This is the vessel of a copper kettle, and everything else hangs on it. Heights are from the underside of the base.

- It holds 2.5 litres or more below the neck, is at most 200 mm across, and stands on a flat of at least 80 mm over gas or charcoal.
- The lid's skirt, 109.2 mm across, drops in with 0.8 mm of play. The rim is at 151 mm.
- The spout's root has a flange that laps the front of the belly, 52 mm wide, from 49 to 115 mm up, round an oval opening about 43 mm wide, from 54 to 110 mm up. Water must pass there, bits over 5 mm must not, and the body must drain at 75 degrees of tilt.
- Two handle brackets, front and back, sit on a shoulder arc of 30 mm radius, centred 57.5 mm from the axis and 103.6 mm up. Each has three 3 mm rivets square to the arc: two at 35.5 degrees from vertical, 3.4 degrees either side of the middle, and one at 45.5. Each pulls up with 60 N.
- No bare copper may touch the water.

We need 1,500 a year from a spinning shop.

A seam round the belly would sit in the flame, so I spin the body in one piece from 1 mm copper and tin it inside. The mandrel is split, and its segments come out through the 110 mm neck.

The base is flat for 98 mm and turns up through a 32 mm radius into a belly 180 mm across. That gives about 2.9 litres below the neck. The shoulder follows the brackets' 30 mm arc, then a 26 degree cone leads to the neck.

I leave the wall standing under the spout and drill it with 21 holes of 4 mm, 264 mm² in all. Most lie in two rings round a centre hole at 81.5 mm. Two more lie 24.5 mm above and below the centre: the lower one, with its edge at 55 mm, drains the body, and the upper one lets air out of the spout's root. Water wets both faces of this wall, so the tinning waits until the holes are drilled and the spout is brazed on, and it covers the holes' edges and the wall's outer face there too.

The six rivet holes are 3.1 mm, drilled square to the shoulder.

The model, in OpenSCAD:

```openscad
// Body.

$fn = 96;

PLATE = 2.5;  // thickness of the handle brackets; here it only places and sizes the hole cutters
RIVET_PLAY = 0.1;
WALL = 1;
BASE_R = 49;  // flat base
BELLY = [[32, 60], [100, 30], [300, 8]];  // [radius, angle] of each arc
SHOULDER_R = 30;
SHOULDER_SLOPE = 26;
NECK_R = 56;
NECK_FILLET = 2;
RIM_Z = 151;
STRAINER_D = 4;
STRAINER_Z = 81.5;
STRAINER_RINGS = [[0, 1], [7, 6], [14, 12], [24.5, 2]];  // [radius, holes]; the last two drain and vent the spout's root
FOOT_GAP = 0.05;
LUG_RIVET_AT = [[35.5, -3.4], [35.5, 3.4], [45.5, 0]];  // a triangle, so that the foot can't rock
LUG_RIVET_D = 3;

SAG = 0.02;  // of the facets along the body line
TURN_FN = 180;  // facets around the body

function last(points) = points[len(points) - 1];

// The points of an arc after its start; a negative angle bends to the right.
function arc(start, heading, radius, angle) =
    let (
        r = sign(angle) * radius,
        centre = start + r * [-sin(heading), cos(heading)],
        steps = ceil(abs(angle) / (2 * acos(1 - SAG / radius)))
    )
    [
        for (i = [1 : steps])
            let (a = heading + angle * i / steps)
            centre + r * [sin(a), -cos(a)]
    ];

// A chain of tangent lines and arcs: its points after the start.
function run(start, heading, moves, i = 0) =
    i == len(moves) ? [] :
    let (
        move = moves[i],
        bend = is_list(move),
        points = bend
            ? arc(start, heading, move[0], move[1])
            : [start + move * [cos(heading), sin(heading)]]
    )
    concat(points, run(last(points), heading + (bend ? move[1] : 0), moves, i + 1));

belly_end = BELLY[0][1] + BELLY[1][1] + BELLY[2][1];

// The outside of the body, from the middle of the base to the rim.
function body_line() =
    let (
        belly = concat([BASE_R], BELLY, [[SHOULDER_R, 180 - SHOULDER_SLOPE - belly_end]]),
        cone = (last(run([0, 0], 0, belly))[0] - NECK_R - NECK_FILLET * (1 - sin(SHOULDER_SLOPE)))
            / cos(SHOULDER_SLOPE),
        shoulder = concat(belly, [cone, [NECK_FILLET, SHOULDER_SLOPE - 90]])
    )
    concat(shoulder, [RIM_Z - last(run([0, 0], 0, shoulder))[1]]);

// The body line, moved inwards by the inset.
function outline(inset) =
    let (moves = [
        for (move = body_line())
            is_list(move) ? [move[0] - sign(move[1]) * inset, move[1]] : move
    ])
    concat([[0, inset]], run([0, inset], 0, moves));

belly_top = last(run([0, 0], 0, concat([BASE_R], BELLY)));
SHOULDER = belly_top + SHOULDER_R * [-sin(belly_end), cos(belly_end)];  // the centre of its curve
STRAINER = [
    for (ring = STRAINER_RINGS, i = [0 : ring[1] - 1])
        let (a = 90 + 360 * i / ring[1])
        ring[0] * [cos(a), sin(a)]
];

module shell() {
    outside = outline(0);
    inside = outline(WALL);
    rotate_extrude($fn = TURN_FN)
        polygon(concat(outside, [for (i = [len(inside) - 1 : -1 : 0]) inside[i]]));
}

module strainer() {
    for (at = STRAINER)
        translate([belly_top[0], at[0], STRAINER_Z + at[1]])
            rotate([0, 90, 0])
                cylinder(h = 4 * PLATE, d = STRAINER_D, center = true);
}

module rivet_hole(slope, turn) {
    rotate([0, 0, turn])
        translate([SHOULDER[0], 0, SHOULDER[1]])
            rotate([0, slope, 0])
                translate([0, 0, SHOULDER_R + FOOT_GAP + PLATE])
                    cylinder(h = 4 * PLATE, d = LUG_RIVET_D + RIVET_PLAY, center = true);
}

module body() {
    difference() {
        shell();
        strainer();
        for (side = [0, 180], at = LUG_RIVET_AT)
            rivet_hole(at[0], side + at[1]);
    }
}

body();
```
